This part carries a robot's 1.5 kg head and lets it nod. Only one is needed a year.

Everything is measured from the tilt axis, which runs left to right. The neck below is a block 52 mm wide and 26 deep, whose top is 21 mm above the axis. Two ribs stand 3.2 mm out of its front and two out of its back, 11.5 mm either side of the middle; they end 8 mm below the axis. On its left a servo horn faces outward at 27 mm, with four M3 threads on a 14 mm circle. On its right there is an M4 thread for a 5 mm shoulder screw.

The head's floor lies 40 mm above the axis. It has a 116 mm opening, through which leads must pass, and four M3 nuts on a 138 mm circle, on the diagonals.

The head nods 20 degrees each way and must be stopped by 25, on the neck's front and back faces. A pupil pushing the face brings 80 N, 111 mm above the axis, which is more than the servo can hold.

The push gives 80 x 0.111 = 8.9 N m about the axis, so the stops have to take it. I build them into the yoke: a lug in front and one behind, 44 mm wide, with faces cut at 25 degrees so that they lie flat on the neck. The neck's faces meet them from 10 to 21 mm above the axis, so the force is about 570 N over 11 x 44 mm, or 1.2 MPa of pressure. Bending is harder on the lug: the force acts 7.2 mm from its weakest section, 44 x 5.7 mm at the upper end of the face, which makes 4.1 N m and about 17 MPa. Soundly printed PETG holds some 30 MPa across its layers. Gussets back each lug, and are not counted in this.

Two 5 mm cheeks straddle the neck with 1 mm to spare. The left one is screwed to the horn and the right one turns on the shoulder screw. They widen from 28 mm at the axis to 40 at the root.

On top, a 160 mm ring, 4 mm thick, takes the head's floor. A 44 mm wide bar and a 72 mm disc join it to the cheeks, and leave two openings for the leads. PETG is printed with the ring flat on the bed, so the cheeks grow upward. The layers then cross the cheeks, which is why their roots are broad.

The model, in CadQuery:

```python
"""Neck yoke. About the tilt axis."""

import math

import cadquery as cq

CLEAR = {3: 3.4, 4: 4.5, 5: 5.5, 6: 6.6, 8: 9, 10: 10.5}
SIDES = (1, -1)  # left, right
HORN_PCD = 14
NECK_D = 26
NECK_RIB_X = 11.5
TILT_Z, CHEEK_X, CHEEK_T, CHEEK_R, CHEEK_ROOT, SPOKE_W = 1315, 27, 5, 14, 40, 44
TILT_STOP_ANGLE, LUG_FACE, LUG_TIP, YOKE_RIB = 25, (10, 23), 5, 3  # when a lug lies against the neck, its face spans these heights over the tilt axis
YOKE_D, YOKE_T, RING_D, RING_BORE, RING_T, RING_PCD = 72, 10, 160, 116, 4, 138
HEAD_Z0 = 1355

top = HEAD_Z0 - TILT_Z
cos, sin = math.cos(math.radians(TILT_STOP_ANGLE)), math.sin(math.radians(TILT_STOP_ANGLE))
toe, heel = ((NECK_D / 2 * cos + z * sin, z * cos - NECK_D / 2 * sin) for z in LUG_FACE)

head = cq.Workplane("XY", origin=(0, 0, top))
yoke = (
    head.circle(RING_D / 2).circle(RING_BORE / 2).extrude(-RING_T)
    .union(head.rect(SPOKE_W, RING_PCD).extrude(-RING_T))
    .union(head.circle(YOKE_D / 2).extrude(-YOKE_T))
)

for x in (CHEEK_X, -CHEEK_X - CHEEK_T):
    cheek = (
        cq.Workplane("YZ", origin=(x, 0, 0))
        .moveTo(-CHEEK_R, 0)
        .threePointArc((0, -CHEEK_R), (CHEEK_R, 0))
        .lineTo(CHEEK_ROOT / 2, top - YOKE_T)
        .lineTo(CHEEK_ROOT / 2, top)
        .lineTo(-CHEEK_ROOT / 2, top)
        .lineTo(-CHEEK_ROOT / 2, top - YOKE_T)
        .close()
        .extrude(CHEEK_T)
    )
    yoke = yoke.union(cheek)

# stop lugs: each lies flat on the neck at its end of the tilt
lug = (
    cq.Workplane("YZ")
    .polyline([
        toe,
        (toe[0] + LUG_TIP, toe[1]),
        (YOKE_D / 2 + 1, top - YOKE_T),
        (YOKE_D / 2 + 1, top),
        (heel[0], top),
        heel,
    ])
    .close()
    .extrude(SPOKE_W / 2, both=True)
)
yoke = yoke.union(lug).union(lug.mirror("XZ"))

for s in SIDES:  # gussets, in line with the neck's ribs
    gusset = (
        cq.Workplane("YZ", origin=(s * NECK_RIB_X, 0, 0))
        .polyline([
            (toe[0] + LUG_TIP, toe[1]),
            (toe[0] + LUG_TIP + YOKE_RIB, toe[1]),
            (YOKE_D / 2 + 3 * YOKE_RIB, top),
            (heel[0] + LUG_TIP, top),
        ])
        .close()
        .extrude(YOKE_RIB / 2, both=True)
    )
    yoke = yoke.union(gusset).union(gusset.mirror("XZ"))

horn_screws = (
    cq.Workplane("YZ", origin=(CHEEK_X, 0, 0))
    .polarArray(HORN_PCD / 2, 45, 360, 4)
    .circle(CLEAR[3] / 2)
    .extrude(CHEEK_T)
)
pivot = cq.Workplane("YZ", origin=(-CHEEK_X - CHEEK_T, 0, 0)).circle(5.3 / 2).extrude(CHEEK_T)
ring_screws = head.polarArray(RING_PCD / 2, 45, 360, 4).circle(CLEAR[3] / 2).extrude(-8)

result = yoke.cut(horn_screws).cut(pivot).cut(ring_screws)
```
